- Closes the driven end of an overhung wafer cage and passes its whole load to a central hub.
- Datum: the axis and the plane where the long members end; angles from the top.
- Ending on that plane: 25 mm tubes at radius 142 (0°, ±74°) and 146 (±150.5°), 20 mm rods at radius 123 (±97°), and flat bars of 27 × 8 on edge at radius 132.5 (±30°).
- The tubes and rods are hollow and are purged and leak-tested through this part. Plugs of 2.9 mm, 8 mm long, are then welded into the vents, flush with the outer face.
- The hub has a 59.96 mm flange, set in flush. Two carrier stops have 6.4 mm spigots at radius 64, ±93°.
- Moment at the hub: 45 N·m from weight, and about 750 N·m if one carrier is forgotten at 2,500 rpm, before whirl adds to it.
- Stiffness here governs the whirl speed.
- Final balance trim is taken here.
- Deionised water, 80 °C; 100 a year.

The moment is spread over seven tubes and rods and two bars at the rim, and crowds together at the hub. So the plate is 12 mm thick outside and 19 mm in the middle: both faces rise 3.5 mm between radius 108 and radius 72. Bending stiffness goes with thickness cubed, which makes the middle four times as stiff as the rim without the mass of a thick plate all over.

It is 316L, cut by laser from 20 mm plate, turned all over, drilled and milled. The 60 mm bore has a 4 mm bevel on each face, so the hub is welded from both sides. Seats 2 mm deep locate the long members, and those of the two lower tubes open through the rim.

Seven 3 mm vents serve the hollow members, and two 6.5 mm holes take the stops. Two 10.5 mm holes near the bottom are one rotor's balance trim.

The part in FreeCAD (millimetres):

```python
"""Back plate.

Z = 0 is the rim's face toward the cage; the long members end at Z = 2, on the floors of their seats.
+Z points away from the cage and +Y is the top. A place is a radius and an angle from +X.
"""

from math import cos, radians, sin
import FreeCAD as App
import Part
from FreeCAD import Vector

RING_D = 316
PLATE_T = 12
CROWN, CROWN_R, CROWN_FOOT_R = 3.5, 72, 108  # both faces of the plate rise toward the hub, against whirl
EDGE = 0.5
SEAT, PLAY = 2, 0.4  # depth and play of the seats that locate the long members for welding
MOUTH = 18  # where a lower tube's seat opens through a rim
TUBE_D = 25
ROD_D = 20
BAR_W, BAR_T, BAR_CORNER = 27, 8, 1.5
BAR_RELIEF = 2  # its seat runs on inward, to clear the milled corners
TUBE_R, BAR_R = 142, 132.5
LOWER_AT = [(146, -90 + side * 29.5) for side in (1, -1)]
LATERAL_AT = [(TUBE_R, 90 - side * 74) for side in (1, -1)]
TOP_AT = (TUBE_R, 90)
TUBES_AT = [*LOWER_AT, *LATERAL_AT, TOP_AT]
ROD_AT = [(123, 90 - side * 97) for side in (1, -1)]
BAR_AT = [(BAR_R, 90 - side * 30) for side in (1, -1)]
BAR_SEAT_AT = [(r - BAR_RELIEF / 2, angle) for r, angle in BAR_AT]
VENT_D = 3
STOP_AT = [(64, 90 - side * 93) for side in (1, -1)]
STOP_HOLE = 6.5
HUB_HOLE = 60
WELD_BEVEL = 4
BACK_TRIM = [(10.5, (144, -90 + side * 6)) for side in (1, -1)]


def at(shape, place):
    """The shape at a place round the axis, with its X pointing outward."""
    r, angle = place
    placement = App.Placement(
        Vector(r * cos(radians(angle)), r * sin(radians(angle)), 0),
        App.Rotation(Vector(0, 0, 1), angle),
    )
    return shape.transformed(placement.toMatrix())


def seats():
    """The pockets that take the tubes, the guide rods and the retainer bars."""
    tube = Part.makeCylinder((TUBE_D + PLAY) / 2, SEAT)
    mouth = Part.makeBox(TUBE_D, MOUTH, SEAT, Vector(0, -MOUTH / 2, 0))
    lower = tube.fuse(mouth).removeSplitter()
    rod = Part.makeCylinder((ROD_D + PLAY) / 2, SEAT)
    length, width = BAR_W + BAR_RELIEF + PLAY, BAR_T + PLAY
    bar = Part.makeBox(length, width, SEAT, Vector(-length / 2, -width / 2, 0))
    corners = [e for e in bar.Edges if e.BoundBox.ZLength > SEAT / 2]
    bar = bar.makeFillet(BAR_CORNER + PLAY / 2, corners)
    return (
        [at(lower, place) for place in LOWER_AT]
        + [at(tube, place) for place in [*LATERAL_AT, TOP_AT]]
        + [at(rod, place) for place in ROD_AT]
        + [at(bar, place) for place in BAR_SEAT_AT]
    )


def hole(d, place):
    """A drill of that diameter, right through the plate."""
    drill = Part.makeCylinder(d / 2, PLATE_T + 2 * CROWN + 2, Vector(0, 0, -CROWN - 1))
    return at(drill, place)


face = [
    (HUB_HOLE / 2, WELD_BEVEL - CROWN),
    (HUB_HOLE / 2 + WELD_BEVEL, -CROWN),
    (CROWN_R, -CROWN),
    (CROWN_FOOT_R, 0),
    (RING_D / 2 - EDGE, 0),
    (RING_D / 2, EDGE),
]
outline = face + [(r, PLATE_T - z) for r, z in reversed(face)]
profile = Part.Face(Part.makePolygon([Vector(r, 0, z) for r, z in outline + outline[:1]]))
# start the turn at a lower tube, so that the seam of the rim's bevel falls in the mouth
profile.rotate(Vector(0, 0, 0), Vector(0, 0, 1), LOWER_AT[0][1])
plate = profile.revolve(Vector(0, 0, 0), Vector(0, 0, 1), 360)

plate = plate.cut(seats())
holes = [hole(STOP_HOLE, place) for place in STOP_AT]
holes += [hole(VENT_D, place) for place in TUBES_AT + ROD_AT]
holes += [hole(d, place) for d, place in BACK_TRIM]
plate = plate.cut(holes)

result = plate
Part.show(result)
```
